- Needed: 1,000 a year. The part closes the gear room at a robot's elbow and holds the front bearing of the hollow shaft that rolls the forearm.
- Datum: shaft axis, with X0 at the housing's joint face, X forward; angles run from Y toward Z.
- Housing rim, taut round: R92 (0,0), R42 (5,−80), R66 (111.5,−52), hollow R24 (113,39), R82 (−6,31).
- Housing threads M4: on Ø168 at 45, 90, 135, 180 and 225°; at (10,−109); on Ø121 round the pinion at −80, −10 and 60°. Dowels Ø4 at (−31.7,78.3) and (40,−103).
- Bearing Ø100×13, X15 to X28, with a 0.3 mm shim behind it. A seal ring clamps it from the front: 8×M4 on Ø158 from 22.5°.
- Gear hub Ø82 turns behind the bearing. Pinion at (111.5,−52): its hub and clip reach X5, within Ø80.
- Static load at the bearing: 147 N and 68 N m.
- Grease is filled from the front.

The cover is a bearing housing as much as a lid, so it needs thick, stiff walls and one accurate bore. I cast it in A356 in sand, parted at the flat joint face, and mill it from the two flat sides only.

The bearing seat is Ø100 and 13.3 mm deep, which holds bearing and shim flush with the front face at X28. Behind it the bore narrows to Ø92. That leaves a 4 mm shoulder for the shim and 5 mm of air round the Ø82 hub.

Over the pinion a cast pocket reaches X14, well past the hub's end at X5, with 10 mm of wall in front. Two M10 grease ports open into this pocket from a raised pad.

The housing screws sit in pockets with 10 mm of metal under their heads, so the screws stay short though the cover is 28 mm deep. Both dowels are pressed into this part.

CAD program (CadQuery, mm):

```python
"""J4 gear cover. The brief's datum, the shaft axis at the joint face, lies at X150, Y0, Z165 here."""

import math
import cadquery as cq


def polar(radius, angle, about=(0, 0)):
    return (about[0] + radius * math.cos(math.radians(angle)), about[1] + radius * math.sin(math.radians(angle)))


def ring(pcd, count, start=0, about=(0, 0)):
    return [polar(pcd / 2, start + 360 * k / count, about) for k in range(count)]


ELBOW_OFFSET = 165
PITCH = {3: 0.5, 4: 0.7, 5: 0.8, 6: 1, 8: 1.25, 10: 1.5, 12: 1.75}
TAP_DRILL = {3: 2.5, 4: 3.3, 5: 4.2, 6: 5, 8: 6.8, 10: 8.5, 12: 10.2}
CLEAR = {3: 3.4, 4: 4.5, 5: 5.5, 6: 6.6, 8: 9, 10: 11, 16: 18}
J4_GEARS = (1.5, 68, 96, 17)  # module, pinion, wheel, width


def centres(gears):
    module, pinion, wheel, _ = gears
    return module * (pinion + wheel) / 2


J4_AXIS, J4_MOTOR_ANGLE = (0, ELBOW_OFFSET), -25
J4_MOTOR = polar(centres(J4_GEARS), J4_MOTOR_ANGLE, J4_AXIS)
CASE_FRONT = 150
LOBE_FRONT = 174
RING_SEAT = 178
BARREL_R = 92
LOBE_R = 66
GEAR_CASE = [(*J4_AXIS, BARREL_R), (5, 85, 42), (*J4_MOTOR, LOBE_R), (113, 204, -24), (-6, 196, 82)]
J4_COVER_SCREWS = [*(polar(84, a, J4_AXIS) for a in (45, 90, 135, 180, 225)), (10, 56), *(polar(60.5, a, J4_MOTOR) for a in (-80, -10, 60))]
J4_DOWELS = [polar(84.5, 112, J4_AXIS), (40, 62)]
J4_PLUGS = [polar(24, 110, J4_MOTOR), polar(20, -20, J4_MOTOR)]
RING_SCREWS = ring(158, 8, 22.5, J4_AXIS)
J4_FRONT_BEARING = (70, 100, 13)
SHIM = 0.3
LEAD_IN = 0.5


def section(x):
    """The YZ workplane at that X."""
    return cq.Workplane("YZ", origin=(x, 0, 0))


def outline(rounds, grow, level):
    """Lines and arcs taut round (u, v, radius), anticlockwise; a negative radius is a hollow."""
    lines = []
    for (u0, v0, r0), (u1, v1, r1) in zip(rounds, [*rounds[1:], rounds[0]]):
        side = math.degrees(math.atan2(v1 - v0, u1 - u0) - math.acos((r0 - r1) / math.hypot(u1 - u0, v1 - v0)))
        lines.append((polar(r0 + grow, side, (u0, v0)), polar(r1 + grow, side, (u1, v1))))
    path = section(level).moveTo(*lines[0][0])
    for (_, b), (c, _) in zip(lines, [*lines[1:], lines[0]]):
        path = path.lineTo(*b).tangentArcPoint(c, relative=False)
    return path.close().val()


def pad(rounds, start, end, draft):
    """An outline drawn along X from start to end, narrowing by the draft."""
    less = (end - start) * math.tan(math.radians(draft))
    solid = cq.Solid.makeLoft([outline(rounds, 0, start), outline(rounds, -less, end)], True)
    return cq.Workplane(obj=solid)


def barrel_foot(edge):
    """True for the edges where the barrel meets the gear case."""
    p = edge.positionAt(0.5)
    radius = BARREL_R - 2 - (p.x - CASE_FRONT) * math.tan(math.radians(3))
    on_barrel = abs(math.hypot(p.y - J4_AXIS[0], p.z - J4_AXIS[1]) - radius) < 0.01
    return on_barrel and p.x < LOBE_FRONT + 0.01 and edge.geomType() != "LINE"


# The casting, with 2 to mill off each flat face
barrel = section(CASE_FRONT).moveTo(*J4_AXIS).circle(BARREL_R - 2).extrude(RING_SEAT + 2 - CASE_FRONT, taper=3)
plug_pad = pad([(*J4_PLUGS[0], 18), (*J4_PLUGS[1], 13)], LOBE_FRONT - 5, RING_SEAT + 2, 10)
room = (
    section(CASE_FRONT - 2)
    .moveTo(*J4_MOTOR)
    .circle(52)
    .extrude(LOBE_FRONT - 10 - (CASE_FRONT - 2), taper=5)
    .faces(">X")
    .edges()
    .fillet(8)
)
cover = (
    pad(GEAR_CASE, CASE_FRONT - 2, LOBE_FRONT, 3)
    .faces(">X")
    .edges()
    .fillet(14)
    .union(barrel)
    .edges()
    .filter(barrel_foot)
    .fillet(3)
    .union(plug_pad)
    .cut(room)
)

# Joint face and ring seat
cover = cover.intersect(section(CASE_FRONT).rect(800, 800).extrude(RING_SEAT - CASE_FRONT))

# Cover screws and dowels, from the joint face
cover = (
    cover.copyWorkplane(section(CASE_FRONT))
    .pushPoints(J4_COVER_SCREWS)
    .circle(CLEAR[4] / 2)
    .cutBlind(14)
    .pushPoints(J4_DOWELS)
    .circle(4 / 2)
    .cutBlind(7)
)

pocket_depth = RING_SEAT - (CASE_FRONT + 10)
cover = (
    cover.copyWorkplane(section(RING_SEAT))
    # hub way
    .pushPoints([J4_AXIS])
    .hole(92)
    # bearing seat
    .pushPoints([J4_AXIS])
    .cskHole(J4_FRONT_BEARING[1], J4_FRONT_BEARING[1] + 2 * LEAD_IN, 90, J4_FRONT_BEARING[2] + SHIM)
    # screw pockets
    .pushPoints(J4_COVER_SCREWS[:5])
    .hole(17, pocket_depth)
    # screw scallops
    .pushPoints(J4_COVER_SCREWS[5:])
    .hole(13, pocket_depth)
    # ring screws
    .pushPoints(RING_SCREWS)
    .hole(TAP_DRILL[4], 10 + 3 * PITCH[4])
    .pushPoints(RING_SCREWS)
    .hole(4, 10)
    # grease ports
    .pushPoints(J4_PLUGS)
    .hole(10, 18)
)

result = cover
```
